The far end of a knife's crankshaft needs a support that comes off for assembly. It holds a 6 x 13 x 5 ball bearing in the side of an aluminium block and closes the opening.

The datum is the floor of a recess in the block's side, and the shaft's axis. The recess is 2 mm deep and 22.4 mm wide. Its lower end is round and lies 18.2 mm below the axis; upward it is open to the block's top edge, 18.5 mm above the axis. A bore of 18 mm runs from its floor to the crank chamber, which opens 5.5 mm in. The bearing's inner face must lie 9 mm in and its outer face 4 mm in, where the shaft ends. Two M3 threads stand 14.5 mm above and below the axis.

The radial load is up to 91 N and reverses. The shaft makes 217 turns a second, up to 281 at idle. Oil mist inside, paper dust outside. Annual need: 300.

The bearing has to sit true to a bore it only partly reaches, because its seat stands 3.5 mm beyond the wall into the chamber. So one boss does both jobs: 17.97 mm outside for the 18 mm bore, and 12.99 mm inside for a light press on the bearing. The wall between them is 2.5 mm thick. The load spread over the ring is 91/(13 × 5) = 1.4 MPa, so 6061 aluminium is ample.

The boss is 9 mm long, which puts the seat's mouth at the bearing's inner face. Behind the 5 mm seat an 11 mm hollow leaves a 1 mm ledge for the outer ring only. A 1.5 mm skin closes the outside against dust.

The plate is 3 mm thick, 22 x 36 with round ends, and has 3.4 mm holes for the two screws. Spigot and seat are milled in one set-up, so they share an axis; then the part is turned over for the outer face.

The part in CadQuery (millimetres):

```python
"""Bearing cover. Its outer face lies at z = 0 and the boss points up, into the block; the recess's floor is at z = 3, the shaft's axis is z."""

import cadquery as cq

RUN = 0.03  # play of the boss in its bore, taken off the boss
SEAT_TIGHT = 0.01  # interference of a bearing's outer ring in light alloy, N7
LEAD = 0.5  # lead-in chamfer
EDGE = 0.3  # chamfer on small pieces
M3_CLEAR = 3.4
OUTER_OD = 13
OUTER_W = 5
HEAD_W = 33
MOTOR_SHAFT_L = 29
FLANGE_BOSS_H = 2
MOTOR_FACE_X = -HEAD_W / 2 - FLANGE_BOSS_H
LID_W, LID_L, LID_T, LID_SUNK = 22, 36, 3, 2
LID_BOSS, LID_HOLLOW, LID_SKIN = 18, 11, 1.5
LID_SCREWS = [(0, -14.5), (0, 14.5)]
LID_X = HEAD_W / 2 - LID_SUNK
OUTER_X = MOTOR_FACE_X + MOTOR_SHAFT_L - OUTER_W
LID_BOSS_H = LID_X - OUTER_X


def seat(body, d, depth, lead=LEAD):
    """A bore with its lead-in, down from the top face."""
    return (
        body.faces(">Z").workplane(origin=(0, 0, 0))
        .hole(d, depth)
        .faces(">Z").edges(cq.selectors.RadiusNthSelector(0))
        .chamfer(lead)
    )


boss = (
    cq.Workplane("XY")
    .circle((LID_BOSS - RUN) / 2)
    .extrude(LID_T + LID_BOSS_H)
)
lid = (
    cq.Workplane("XY")
    .slot2D(LID_L, LID_W, 90)
    .extrude(LID_T)
    .union(boss)
    .faces(">Z").edges()
    .chamfer(LEAD)
)
lid = seat(lid, OUTER_OD - SEAT_TIGHT, OUTER_W, EDGE)
lid = (
    lid.faces(">Z").workplane(origin=(0, 0, 0))
    .hole(LID_HOLLOW, LID_T + LID_BOSS_H - LID_SKIN)
    .pushPoints(LID_SCREWS)
    .hole(M3_CLEAR)
)

result = lid
```
